Wanted: the driven gear on the tilt shaft of a cassette stage. The shaft turns only 90 degrees, at 5 rpm, and stops at both ends.

The pinion has 21 teeth of module 1, 20 degree pressure angle, and its axis lies 42 mm from the shaft's. Seen from your part, it stands 135 degrees round from the shaft's key at one end of travel and 225 at the other.

The shaft is 12 mm with a 4 × 4 × 20 key that stands 1.5 mm proud. Your part sits between a shaft shoulder and a spacer, 21 mm apart. The pinion's teeth run from 11.5 to 21.5 mm off the shoulder.

The housing leaves a radius of 34 mm round the shaft, but a ball link shares that room. Its fixed ball, in an eye 16 mm across, stands level with the pinion's teeth, 28.8 mm from the shaft's axis: 10 degrees round from the key when the pinion is at 135, and 100 when it is at 225. At that second end the link comes within 12 mm of the axis. The other stage is a mirror image and takes the same part.

Torque is 12 N m in steady use and 24 at peak. The teeth run open in a clean room, on a thin film of grease. Make 80 a year.

The centre distance fixes the wheel: 2 × 42 − 21 = 63 teeth. Its tip radius of 32.5 mm clears the housing by 1.5.

A quarter turn uses 63 / 4 = 15.75 teeth, so I keep only 19. That leaves about 1.6 spare at each end, and the rest of the rim would strike the ball link. The toothed part ends 26 degrees short of the link's fixed ball, and the hub's radius of 11 mm passes the link by 1. The toothed part lies opposite the key, in the middle of the pinion's path.

The teeth are 9 mm wide. At 24 N m they carry 24 / 0.0315 = 762 N. With a form factor of 0.42 the root sees 762 / (9 × 0.42) = 202 MPa, which C45 bears. Grease is thin, so the flanks are induction-hardened against wear.

A boss 21 mm across and 12 long makes up the 21 mm between shoulder and spacer, and gives the key its full length. The key's flanks see 4,000 / (16 × 1.5) = 167 MPa. Above the keyway 2.7 mm of boss remains.

The blank is milled and reamed, then hobbed on its bore and broached.

The model, in FreeCAD:

```python
"""Sector gear.

The boss ends on the shaft's shoulder at z = -12; the teeth run from z = 0 to 9. The keyway points to -X.
"""

import FreeCAD as App
import Part
from FreeCAD import Vector
from math import acos, cos, degrees, pi, radians, sin, tan

LEAD_IN = 0.4
SHAFT_D = 12
KEY_W = 4
KEYWAY_TO = 7.8
MODULE = 1
WHEEL_TEETH = 63
SECTOR_TEETH = 19
BACKLASH = 0.06
SECTOR_T = 9
SECTOR_HUB_R = 11
SECTOR_BOSS_D, SECTOR_BOSS_L = 21, 12


def polar(radius, angle):
    return Vector(radius * cos(radians(angle)), radius * sin(radians(angle)), 0)


def arc(radius, start, end):
    return Part.Arc(polar(radius, start), polar(radius, (start + end) / 2), polar(radius, end)).toShape()


def spline(points):
    curve = Part.BSplineCurve()
    curve.interpolate(points)
    return curve.toShape()


def seat(diameter, z0, z1, lead_in=LEAD_IN):
    """A through bore with a lead-in at both mouths."""
    r = diameter / 2
    bore = Part.makeCylinder(r, z1 - z0, Vector(0, 0, z0))
    lower = Part.makeCone(r + lead_in, r, lead_in, Vector(0, 0, z0))
    upper = Part.makeCone(r, r + lead_in, lead_in, Vector(0, 0, z1 - lead_in))
    return bore, lower, upper


def sector_outline(module=MODULE):
    """Involute teeth of 20 degrees, the middle one on +X, closed around the hub."""
    pitch_r = module * WHEEL_TEETH / 2
    base_r, root_r, tip_r = pitch_r * cos(radians(20)), pitch_r - 1.25 * module, pitch_r + module
    half = 180 * SECTOR_TEETH / WHEEL_TEETH

    def half_angle(radius):
        roll = acos(min(1, base_r / radius))
        return degrees((pi * module / 2 - BACKLASH) / (2 * pitch_r) + tan(radians(20)) - radians(20) - tan(roll) + roll)

    radii = [root_r + (tip_r - root_r) * k / 4 for k in range(5)]
    edges = []
    angle = -half  # the sector starts and ends in the middle of a gap
    for k in range(SECTOR_TEETH):
        middle = 360 * (k - (SECTOR_TEETH - 1) / 2) / WHEEL_TEETH
        edges.append(arc(root_r, angle, middle - half_angle(root_r)))
        edges.append(spline([polar(r, middle - half_angle(r)) for r in radii]))
        edges.append(arc(tip_r, middle - half_angle(tip_r), middle + half_angle(tip_r)))
        edges.append(spline([polar(r, middle + half_angle(r)) for r in reversed(radii)]))
        angle = middle + half_angle(root_r)
    edges.append(arc(root_r, angle, half))

    edges += Part.makePolygon([polar(root_r, half), polar(tip_r - 4, half), polar(SECTOR_HUB_R, 120)]).Edges
    edges.append(arc(SECTOR_HUB_R, 120, 240))
    edges += Part.makePolygon([polar(SECTOR_HUB_R, -120), polar(tip_r - 4, -half), polar(root_r, -half)]).Edges
    return Part.Face(Part.Wire(edges))


sector = sector_outline().extrude(Vector(0, 0, SECTOR_T))
boss = Part.makeCylinder(SECTOR_BOSS_D / 2, SECTOR_BOSS_L, Vector(0, 0, -SECTOR_BOSS_L))
sector = sector.fuse(boss).removeSplitter()

for tool in seat(SHAFT_D, -SECTOR_BOSS_L, SECTOR_T):
    sector = sector.cut(tool)

keyway = Part.makeBox(KEYWAY_TO, KEY_W, 2 * SECTOR_BOSS_L, Vector(-KEYWAY_TO, -KEY_W / 2, -SECTOR_BOSS_L))
sector = sector.cut(keyway)

result = sector
Part.show(result)
```
